Both wing rockers of a flapping toy swing on one pin, fixed at its rear end only. Each rocker has a plastic hub 3.2 mm long and 3.3 mm outside, one behind the other. They need 0.3 mm of end play in all.

Behind them is a nylon boss, 2.9 mm across at its face, with 5.0 mm of material behind that face; leave at least 0.7 mm of it as a floor. The bores in hubs and boss will be made to suit your pin.

Two rods each pull 2 N, both the same way, in the plane where the hubs meet, 3.35 mm ahead of the boss. The hubs swing 37.6° at 16.5 Hz. The pin must also keep the rockers from coming off the front. Volume is 200,000 a year, in dry rooms.

The load bends a cantilever: 4 N x 3.35 mm = 13.4 N mm. At 1.4 mm diameter that is 50 MPa; at 1.0 mm it would be 136 MPa, reversed many times a second and with less in hand for a bad landing. A 1.4 mm pin still leaves about 0.8 mm of nylon round it in the boss.

Length follows from the stack: 6.4 mm of hubs, 0.3 mm of play and 4.3 mm of seat make 11.0 mm. The pin is pressed until it bottoms, so its length and the seat's depth set the play.

At this volume it is cold headed from C10C wire, with no turning waste, then knurled at the pressed end and nickel plated against rust. The head is 2.2 mm across and 0.4 mm thick, enough to retain a hub while staying inside its outline. The point is tapered over 0.3 mm to find its hole.

The model, in build123d:

```python
"""Pivot pin."""

from build123d import *

PIVOT_PIN_D = 1.4
PIN_HEAD_RIM = 0.4
PIN_HEAD_H = 0.4
PIVOT_PIN_L = 11
LEAD_IN = 0.3  # length of the taper on the pin's point; the radius shrinks by half as much, and the head's chamfer is that half too


def pin_profile(d, length):
    """Radius and height; the head bears on z = 0 and the shank points to +z."""
    head, shank, edge = d / 2 + PIN_HEAD_RIM, d / 2, LEAD_IN / 2
    return [(0, -PIN_HEAD_H), (head - edge, -PIN_HEAD_H), (head, edge - PIN_HEAD_H), (head, 0), (shank, 0), (shank, length - LEAD_IN), (shank - edge, length), (0, length)]


d = PIVOT_PIN_D
length = PIVOT_PIN_L

with BuildPart() as pin:
    with BuildSketch(Plane.XZ):
        Polygon(*pin_profile(d, length), align=None)
    revolve(axis=Axis.Z)

result = pin.part
```
